The mast of a post driver slides up and down in a cradle. Two facing side members guide it; please design one. We need 240 a year.

The mast's side is a channel rail 150 mm deep with 75 mm flanges, its back toward your member. Bronze wear screws, M36 x 1.5, are to bear on the rail's back and on both its flanges. They are set and locked from outside and need 7 mm between rail and member.

Heights are from the cradle's pivot. Parts on the mast come down to 1,550 and up to -500 at the ends of its travel. The lower screws must sit at 10, where the pivot plate has a window for them.

When a post is pulled out, each side member resists 8.5 kN m that tips the mast forward. Mud is normal.

The member has to wrap the rail on three sides, which is what a channel does. The rail's 150 mm plus 7 mm on each side gives 164 mm inside, and 8 mm walls make a 180 x 75 mm channel. Standard rolled channels of this size have thinner webs and thicker flanges, so it is ordered to size in S355, then only sawn and tapped.

It runs from -60 to 1,250. Its wear screws sit at 10 and 1,180, three at each height: one through the back and one through each flange. The 1,170 mm between them turns 8.5 kN m into 7.3 kN on a flange screw.

The threads have 8 mm of wall, about five turns. The flange is the weak point. The screw sits 34 mm from its root, so if 100 mm of flange shares the load, it bends at about 230 MPa. S355 allows that, while S235 would be at its limit. Paint keeps off the threads.

The model, in FreeCAD:

```python
"""Cradle channel."""

import FreeCAD as App
import Part
from FreeCAD import Vector

PUCK_D = 36
CRADLE_DEPTH = 180
CRADLE_LOW = -60
CRADLE_TOP = 1250
FLANGE = 75
CRADLE_WALL = 8
CRADLE_PUCK_WS = (10, 1180)
CRADLE_PUCK_Y = 42
X = Vector(1, 0, 0)
Y = Vector(0, 1, 0)
SIDES = (-1, 1)


def bore(shape, d, depth, *places):
    """Holes that start at each place and run down its z."""
    return shape.cut([Part.makeCylinder(d / 2, depth, point, way * -1) for point, way in places])


def channel_section(w, h, wall, z):
    corners = [(-w / 2, 0), (w / 2, 0), (w / 2, h), (w / 2 - wall, h), (w / 2 - wall, wall), (wall - w / 2, wall), (wall - w / 2, h), (-w / 2, h)]
    points = [Vector(x, y, z) for x, y in corners]
    return Part.Face(Part.makePolygon(points + points[:1]))


CRADLE_SEATS = []
for w in CRADLE_PUCK_WS:
    CRADLE_SEATS.append((Vector(0, CRADLE_WALL, w), Y))
    for s in SIDES:
        CRADLE_SEATS.append((Vector(s * (CRADLE_DEPTH / 2 - CRADLE_WALL), CRADLE_PUCK_Y, w), X * -s))

channel = channel_section(CRADLE_DEPTH, FLANGE, CRADLE_WALL, CRADLE_LOW).extrude(Vector(0, 0, CRADLE_TOP - CRADLE_LOW))
channel = bore(channel, PUCK_D, CRADLE_WALL, *CRADLE_SEATS)

result = channel
Part.show(result)
```
